A pressure gauge on a filter door reads the room in front of an oil mist cartridge, and its open port must not fill with oil. The port has a compression fitting for 8 mm tube, pointing level into the cabinet. From the tube's seat in the fitting, the nut extends 12 mm inward. A door tube crosses 212 to 237 below, with its inner face at 12, and the cartridge is about 200 straight ahead of the port. The gauge is marked every 100 Pa. There is no load beyond the part's own weight and the door's swing, but oil and coolant wet it constantly. One goes into each of 80 collectors a year.

Oil will settle in any level opening, so the tube turns down and hangs with its mouth open. A drop that bridges the bore can then hold back only 4 x 0.03 N/m / 6 mm = 20 Pa, a fifth of one gauge mark.

The tube is 8 mm stainless 304 with a 6 mm bore. It can't be painted inside, and it is always wet. One square bend on a 24 mm radius makes it.

The level leg is 50 mm to the centre of the drop. That leaves 14 mm of straight tube between nut and bend, and 34 mm between the drop and the door tube. The drop is 250 mm long.

The part in OpenSCAD (millimetres):

```openscad
// Drip leg. Takes the pressure ahead of the cartridge. It hangs mouth down, so that oil runs out of it; a drop across its bore holds only 20 Pa.
// The tube's seat in the fitting is the origin; z runs level into the cabinet, and y points down.

$fn = 96;

// the cartridge gauge's drip leg
DRIP_D = 8;
DRIP_BORE = 6;
DRIP_REACH = 50;
DRIP_DROP = 250;
DRIP_R = 24;

eps = 0.01;

// A round run of straights and a bend, longer by over at both ends.
module run_of(d, over = 0) {
    translate([0, 0, -over])
        cylinder(d = d, h = DRIP_REACH - DRIP_R + over + eps);

    translate([0, DRIP_R, DRIP_REACH - DRIP_R])
        rotate([90, 0, -90])
            rotate_extrude(angle = 90)
                translate([DRIP_R, 0])
                    circle(d = d);

    translate([0, DRIP_R - eps, DRIP_REACH])
        rotate([-90, 0, 0])
            cylinder(d = d, h = DRIP_DROP - DRIP_R + over + eps);
}

difference() {
    run_of(DRIP_D);
    run_of(DRIP_BORE, over = 1);
}
```
